Core of a feed screw that meters fertilizer.
- Chamber: 273 mm long between its left and right walls. The core must not rub on either.
- Drive shaft: 25 mm, right through the chamber. It is pushed in after the screw is in place, and one 6 mm spring pin, 32 long, joins the two. The pin lies 76 mm from the right wall.
- Flight: 4 mm thick, made for a core of about 34 mm and welded on. At the core it spans from 19.6 mm off the left wall to 3.6 mm off the right.
- Torque: 60 N·m, with peaks of 74.
- Damp fertilizer attacks plain steel and lies in the chamber between jobs.
- Quantity: 300 a year.

Fertilizer salts would eat plain steel and seize the core on its shaft, so this is stainless 304. Standard tube of 33.7 × 4 fits both sides at its nominal size: outside it suits the flight, and its 25.7 bore slides over the 25 shaft. But the wall commonly varies by ±10%, which can close the bore by 0.8, to 24.9. So each sawn piece is tried on a 25.3 bar, and bored out to 25.7 if it doesn't pass. Otherwise it only has to be cross-drilled.

At 267 long it stands 4 mm off the left wall and 2 off the right, and reaches past both ends of the flight.

The pin hole sets the wall. The 32 pin ends 0.85 short of the core's outside, so where the wall is 10% thin, at 3.6, it bears on only 2.75 mm. At the peak of 74 N·m each wall passes 74 / 0.0293 = 2.5 kN to the pin, over 2.75 × 6 mm, or 153 MPa. A 2 mm wall would see over twice that and the hole would wear oval. The pin's bevelled ends bear less still; a pin 35 long would reach through the whole wall and bring the 153 down to about 114. Torsion itself is slight, about 15 MPa.

The hole is 6 across, 74 mm from the right end, and goes through both walls, so that the pin can be driven out again to free the shaft.

CAD program (CadQuery, mm):

```python
"""Core of the feed screw. Z runs along it from left to right; the chamber's walls are at z = -98 and z = 175."""

import cadquery as cq

THROAT_X = (10, 175)
CHUTE_X = -100
SCREW_TUBE = 33.7
SCREW_WALL = 4
CROSS_PIN = 6
CROSS_PIN_X = 99


def washer(bore, d, t):
    return cq.Workplane("XY").circle(d / 2).circle(bore / 2).extrude(t)


tube = washer(SCREW_TUBE - 2 * SCREW_WALL, SCREW_TUBE, THROAT_X[1] - CHUTE_X - 8).translate((0, 0, CHUTE_X + 6))
cross_pin = cq.Workplane("XZ", origin=(0, 0, CROSS_PIN_X)).circle(CROSS_PIN / 2).extrude(SCREW_TUBE, both=True)

result = tube.cut(cross_pin)
```
